A robot joint needs its output angle at the back, where the circuit board is, and a smooth way for its wires through the middle. This part does both, turning with the output by up to ±178°. Measured back from the rear face of the output flange, the flange has an 8.17 mm bore that runs 12.3 mm forward from that face. A rotor with a 9.6 mm bore spins round the part at up to 3000 rpm, from 6.9 to 55.2 mm; a seal in its end, at 53.2 to 55.2, has an 8 mm lip that runs on the part. The board has an 11 mm hole at 56.5 to 58.1. An encoder ring of 7.5 mm bore is glued on from 57.6 to 60.6 and must run true. Three leads, each 1.8 mm thick, pass inside and twist. There is grease in front of the seal. The robots take 400 a year.

The part is a long thin tube with a seat at each end. I saw it from drawn stainless 304 tube, 9 mm outside with a 1.2 mm wall, and turn only the ends. Stainless needs no coating against rust, but bare 304 is too soft for the seal lip. At 3000 rpm the lip rubs at 1.3 m/s, which asks for about 45 HRC; this tube is well under that, and a worn groove would let the grease out. So I turn the track to 7.94 mm, plate it with hard chrome, which is well over 45 HRC, and grind it back to 8 mm, which leaves 0.03 mm of chrome. It is ground without feed, so that no spiral marks pump grease.

The 9 mm outside leaves 0.3 mm to the spinning rotor. The 6.6 mm bore holds three 1.8 mm leads, which bundle to about 3.9 mm, with room to twist.

The front is turned to 8.2 mm for 12.1 mm, a press fit in the flange, and the shoulder behind it sets the depth. The long seat keeps the free 60 mm straight. From 52.2 mm the outside drops to 8 mm for the seal lip, then at 57.6 mm to 7.5 mm for the encoder ring, with a shoulder as its stop. The seal lip must pass over that shoulder's edge, and a sharp one could cut it. So the edge is chamfered by 0.1 mm and polished smooth after plating, which leaves 0.15 mm of shoulder for the ring, and the lip goes over it on a tapered sleeve. The wall there is 0.45 mm, enough for a glued ring that carries no load. The bore's ends are chamfered to spare the wires.

The model, in OpenSCAD:

```openscad
// Wire tube large. Pressed into the output flange up to its shoulder. It leads the wires through the board, and carries the output's encoder ring on a second shoulder.
// Z = 0 is the joint's seam, 12.3 mm in front of the output flange's rear face; back is toward -Z.

$fn = 96;

BALL_WIDTH = 5;
SEAL_WIDTH = 3;
WINDING = 2.5;
SHIELD_THICK = 3;
STANDOFF = 12;
BOARD_THICK = 1.6;
WIRE_TUBE = [6.6, 9];     // bore and outside
TUBE_SEATS = [8.2, 7.5];  // in the flange and in the encoder ring
TUBE_SEAL = [8, 10, 2];   // bore, outside, width
ENCODER_RING = [11.5, 30, 1.2];
ENCODER_HUB = [10, 3];
ENCODER_GAP = 1.3;

// The large joint
lip = 2.5;
roller = [30, 55, 10];
cup = [50, 16];
stator = [56, 32, 20];

// The levels of its stack, worked out from the seam down
roller_top = -lip;
roller_end = roller_top - roller[2];
spline_end = roller_end - cup[1];
nose = spline_end + 2.5;
front_ball = nose - SEAL_WIDTH - 0.3;
boss_end = front_ball - BALL_WIDTH;
web_end = boss_end + WINDING;
stator_top = web_end - 0.5;
stator_end = stator_top - stator[2];
shield_top = stator_end - 1.5;
shield_end = shield_top - SHIELD_THICK;
board_top = shield_end - STANDOFF;
board_back = board_top - BOARD_THICK;

bore = WIRE_TUBE[0] / 2;
outside = WIRE_TUBE[1] / 2;
flange = TUBE_SEATS[0] / 2;
encoder = TUBE_SEATS[1] / 2;
track = TUBE_SEAL[0] / 2;
shoulder = roller_end + 0.2;
neck = board_top + ENCODER_GAP + TUBE_SEAL[2] + 1;
end = board_back - ENCODER_GAP - ENCODER_RING[2];

// A closed outline of [r, z] corners; a third number chamfers that corner.
function outline(corners) =
    let (n = len(corners))
    [for (i = [0 : n - 1])
        let (here = corners[i], p = [here[0], here[1]])
        each len(here) == 2 ? [p] :
            [for (other = [corners[(i + n - 1) % n], corners[(i + 1) % n]])
                let (along = [other[0], other[1]] - p)
                p + along * here[2] / norm(along)]];

// An outline of [r, z] revolved about Z.
module turned(profile) {
    rotate_extrude() polygon(profile);
}

// The track is drawn at its finished size, hard chromed and ground; the chamfer on its rear edge spares the seal's lip.
turned(outline([
    [bore, -0.2, 0.2],
    [flange, -0.2, 0.3],
    [flange, shoulder],
    [outside, shoulder],
    [outside, neck],
    [track, neck],
    [track, end + ENCODER_HUB[1], 0.1],
    [encoder, end + ENCODER_HUB[1]],
    [encoder, end, 0.1],
    [bore, end, 0.2]
]));
```
